Where two links of a robot arm join, a stretched silicone strip seals a ring of screws and needs a guard against knocks, brushes and hose jets. The strip lies on a 108 mm cylinder, is 1.2 mm thick as stretched, and should be pressed to 1 mm. The groove for strip and guard is 12 mm wide, at the end of a 112 mm barrel with which the guard should lie flush. It has a wall on one side only; 1 mm beyond its open side, the next housing turns. There are two M2.5 holes in the cylinder, opposite each other and midway across the groove. The guard has to go on after the links are joined, so it can't be a closed ring. It is in full view and marks the joint as a bright line. Each piece covers half the circumference, and 1,000 pieces are needed a year.

The brief's 1 mm for the strip puts the guard's inside at 110 mm, and lying flush with the 112 mm barrel leaves exactly 1 mm for metal. That is a stock sheet thickness, so the piece is laser cut flat, about 174 × 11.6 mm, and rolled to a half circle. 5052 rolls without cracking, and stands up to water and mild cleaners.

It is 0.2 mm clear of the groove's width at each edge, and the two halves meet with gaps of 0.4 mm, so that tolerance can't hold them off the strip. One 2.9 mm hole in the middle takes an M2.5 screw with a sealing ring under its head. A single screw at mid-arc holds the half, but can't press it evenly onto the strip. Even pressure bends the half most at the screw, where the hole leaves 11.6 − 2.9 = 8.7 mm of the width, and 1 mm 5052-H32 yields at 193 × 8.7 × 1² / 6 = 280 N mm. Over a radius of 55.5 mm that allows 280 / 55.5² = 0.09 N per mm of arc, or 0.008 MPa, and pressing solid silicone from 1.2 to 1 mm takes some 0.3 MPa.

On a 1.2 mm strip the guard would thus press it to 1 mm only near the screw, and toward its ends stand up to 0.2 mm proud of the barrel. The ends are also easily lifted: a pull of 1 N moves them π / 4 × 55.5³ / (70,000 × 11.6 × 1³ / 12) = 2 mm. So the strip's designer is asked for a strip 0.8 mm thick as stretched, with 0.1 mm of food-grade silicone sealant under it and another 0.1 mm between it and the guard. That makes 108 + 2 × (0.1 + 0.8 + 0.1) = 110 mm, the guard's inside. The guard is bound down with tape until the sealant has cured, which then seals the screws and holds the ends flush. Whoever opens the joint has to cut the strip away and fit a new one.

One need stays missed: the strip isn't pressed to 1 mm, as the sealant does the sealing in place of pressure. More screws alone wouldn't cure that. Solid silicone keeps its volume, so a 1.2 mm strip as wide as the groove would spread by up to 12 × 1.2 / 1 − 12 = 2.4 mm, and the next housing turns 1 mm away. The lead engineer has to choose: accept the sealant in place of pressure, or allow more screws and a narrower strip that has room to spread.

The model, in FreeCAD:

```python
"""Shoulder band bright: one half, with its middle on +x. Here z = 0 is midway across the groove, not at the sleeve's mouth."""

import math
import FreeCAD as App
import Part
from FreeCAD import Vector

CLEAR = {2: 2.4, 2.5: 2.9, 3: 3.4, 4: 4.5, 5: 5.5, 6: 6.6, 8: 9}
BAND = 1  # sheet of the bands
BAND_PLAY = 0.2  # at a band's edges and ends


class Coupling:
    """A spigot in a sleeve, clocked by a dowel in its end and held by radial screws, which lie between two O-rings and under a sealed band.
    The sleeve's mouth is at z = 0, the sleeve below."""

    def __init__(self, d, width):
        self.d, self.width = d, width
        self.band = d - 2 * BAND


SHOULDER_COUPLING = Coupling(d=112, width=12)


def band_arc(c):
    return 180 - math.degrees(4 * BAND_PLAY / c.band)


c = SHOULDER_COUPLING

height = c.width - 2 * BAND_PLAY
base = Vector(0, 0, -height / 2)
half = Part.makeCylinder(c.d / 2, height, base, Vector(0, 0, 1), band_arc(c))
half = half.cut(Part.makeCylinder(c.band / 2, height, base))
half.rotate(Vector(0, 0, 0), Vector(0, 0, 1), -band_arc(c) / 2)

hole = Part.makeCylinder(CLEAR[2.5] / 2, 3 * BAND, Vector(c.d / 2 - 2 * BAND, 0, 0), Vector(1, 0, 0))
half = half.cut(hole)

result = half
Part.show(result)
```
